Crates slide about on a painted metal deck, so the robot's tray needs a lining. One per robot, 2,000 a year.

From the robot's centre, with y rearward, the tray's rails have their inner faces at x ±208, at y −266 in front and at y 215 behind, with inside corner radii of 45 mm. A housing stands in the tray's rear from y 186 back, between x ±130. The deck is flat, and six countersunk screws under the lining must stay reachable for service.

The load is up to 300 kg of plastic crates. With all of it aboard the robot brakes at 1.2 m/s², so the lining has to hold 360 N. Nearly empty, the robot weighs about 80 kg and its tyres grip with about 300 N, so it brakes at up to 3.8 m/s², and a light crate has to stay put then too. Indoors, 0 to 40 °C, wiped with a damp cloth.

Holding 360 N under 300 kg takes a friction of only 0.12. A light crate at 3.8 m/s² takes 0.39, and that decides; dry rubber on plastic gives 0.5 or more. I use 2 mm EPDM sheet. It stands damp cleaning, but a film of water can take the friction below 0.39, so it must be dry again before crates go on. It costs almost no deck height.

It is one flat outline, so a steel-rule die cuts it in a stroke. The mat is 414 mm wide and follows the rails with 1 mm of gap all round and 44 mm corners. A notch 264 mm wide goes round the housing, with 2 mm of gap.

The rails keep it in place, so it lies loose without glue. Lifted out, it uncovers the six screws, and it has no holes of its own for dirt to collect in.

The part in FreeCAD (millimetres):

```python
"""Deck mat."""

import FreeCAD as App
import Part
from FreeCAD import Vector
from math import sin, tan

RAIL = 20
RAIL_X = 218
RAIL_FRONT = -276
RAIL_REAR = 225
RAIL_R = 55
HOOD_X = 130
HOOD_FRONT = 186


def outline(points):
    """A closed polygon; the third number rounds that corner."""
    corners, edges = [], []
    for before, here, after in zip(points[-1:] + points[:-1], points, points[1:] + points[:1]):
        at, r = Vector(here[0], here[1], 0), here[2]
        u = (Vector(before[0], before[1], 0) - at).normalize()
        v = (Vector(after[0], after[1], 0) - at).normalize()
        half = u.getAngle(v) / 2
        corners.append((at + u * (r / tan(half)), at + (u + v).normalize() * (r / sin(half) - r), at + v * (r / tan(half))))
    for here, after in zip(corners, corners[1:] + corners[:1]):
        edges.append(Part.Arc(*here).toShape())
        edges.append(Part.makeLine(here[-1], after[0]))
    return Part.Face(Part.Wire(edges))


def mirrored(half):
    """The points of a right half, followed by their mirror images."""
    return half + [(-x, y, r) for x, y, r in reversed(half)]


def make_deck_mat():
    x, r = RAIL_X - RAIL / 2 - 1, RAIL_R - RAIL / 2 - 1
    face = outline(mirrored([
        (x, RAIL_FRONT + RAIL / 2 + 1, r),
        (x, RAIL_REAR - RAIL / 2 - 1, r),
        (HOOD_X + 2, RAIL_REAR - RAIL / 2 - 1, 2),
        (HOOD_X + 2, HOOD_FRONT - 2, 2),
    ]))
    return face.extrude(Vector(0, 0, 2))


result = make_deck_mat()
Part.show(result)
```
